The lift module of a transport robot stands on a 5 mm steel plate, stiffened by two steel tubes that run lengthwise. I need the piece that joins them across and carries load from the middle out to them.

The tubes' inner faces are at ±193 mm from the centre line, and they stand 40 mm high on the plate. Between the plate's windows a strip 45 mm wide is solid, and the lift's bridge starts 10 mm behind the line where the piece's rear face should lie. Everything is welded together and then zinc plated in a bath, so no liquid or air may be trapped.

Assume the full rated load, 1,962 N, at the middle. One per robot, 400 a year.

With 1,962 N in the middle of a 386 mm span, and no help counted from the plate, the bending moment is 1,962 x 0.386 / 4 = 189 N m. A 40 x 20 x 2 mm tube of S235 on edge has about 2,090 mm³ and sees 90 MPa. Lying flat it would have a third less section, so it stands up, level with the 40 mm side tubes.

It is sawn square to 386 mm and fits between their inner faces. At 20 mm wide it sits on the solid strip with room for welds on both sides. S235 welds readily to the other steel parts and takes zinc.

The welds would close the tube, so a 6 mm hole runs through both upright walls near each end, 175 mm from the middle. It lets out air during welding and drains the plating bath. Bending is small there.

CAD program (CadQuery, mm):

```python
"""Cross member."""

import cadquery as cq

POST_X = 203
SUB_TUBE = (20, 40)
SUB_TUBE_WALL = 2
CROSS_MEMBER_L, MEMBER_VENT, MEMBER_VENT_PITCH = 2 * POST_X - SUB_TUBE[0], 6, 350
TUBE_R = 3


def frame_tube(length):
    outer = cq.Workplane("XY").box(length, *SUB_TUBE).edges("|X").fillet(TUBE_R)
    bore = (
        cq.Workplane("XY")
        .box(length, *(size - 2 * SUB_TUBE_WALL for size in SUB_TUBE))
        .edges("|X")
        .fillet(TUBE_R - SUB_TUBE_WALL)
    )
    return outer.cut(bore)


blank = frame_tube(CROSS_MEMBER_L)

# vents for welding and plating
vents = (
    cq.Workplane("XZ")
    .rarray(MEMBER_VENT_PITCH, 1, 2, 1)
    .circle(MEMBER_VENT / 2)
    .extrude(SUB_TUBE[0], both=True)
)

result = blank.cut(vents)
```
